- Loose cover for the open front half of a laboratory bath, lifted off by hand to lower a beaker in.
- Datum: centre of the bath's mouth, on the rim's top face; x right, y rear, in mm.
- Rim: flat steel, 200.8 × 350.8 outside, with a mouth 146 × 302.
- Bridge: a plate 1.52 thick covers the rear of the mouth from y = -6. The lid's top should lie level with it, for wiping.
- Handle: stands on top, with M4 threads in its feet at (±44, -90.5).
- Liner: a 0.91 sheet below, with holes at the same places. Its lips centre the lid from side to side and stop it to the front, with 0.75 of play; to the rear only the bridge's edge stops it; M4 screws come up through it.
- No seal or latch: the lid stays put by its weight.
- Steam and drips below, up to 120 °C; water or glycol.
- Make 1,500 a year.

The liner does the centring, so the lid itself can be a plain flat plate: laser-cut 304 with its edges broken, since people handle it. 304 withstands steam and glycol without a coating.

**Thickness.** 1.52 mm brings the top level with the bridge. The plate weighs 196 × 167 × 1.52 mm³ × 7.9 g/cm³ = 0.39 kg, which helps to hold it down without a latch.

**Outline.** At 196 mm wide it rests on 25 mm of rim at each side. It is 167 mm long: the front edge lies 23 mm beyond the mouth, and the rear edge stops 1 mm short of the bridge, so it lifts straight out. The liner doesn't hold this gap: a lid that is pushed back rests against the bridge's edge, which does no harm. None of its edges projects past the rim, where a sleeve could catch it. The corners have a 3 mm radius.

**Holes.** Two of 4.5 mm, 88 mm apart, let the M4 screws clamp liner, lid and handle together from below. The top then has no screw heads to clean round.

The part in build123d (millimetres):

```python
"""Lid. The origin is the middle of its underside, at (0, -90.5, 0) from the brief's datum; z points up."""

from build123d import *

THICK = 1.52
CLEAR = {3: 3.4, 4: 4.5, 5: 5.5, 6: 6.6}  # clearance holes
LID_W = 196
LID_D = 167
BOW_SPAN = 88
BOW_FEET = [(-BOW_SPAN / 2, 0), (BOW_SPAN / 2, 0)]


def pierce(plane, places, d, depth=6):
    """Round holes through the wall that lies in a plane."""
    with BuildPart() as punches:
        with BuildSketch(plane):
            with Locations(*places):
                Circle(d / 2)
        extrude(amount=depth, both=True)
    add(punches.part, mode=Mode.SUBTRACT)


with BuildPart() as lid:
    with BuildSketch():
        RectangleRounded(LID_W, LID_D, 3)
    extrude(amount=THICK)
    pierce(Plane.XY, BOW_FEET, CLEAR[4])

result = lid.part
```
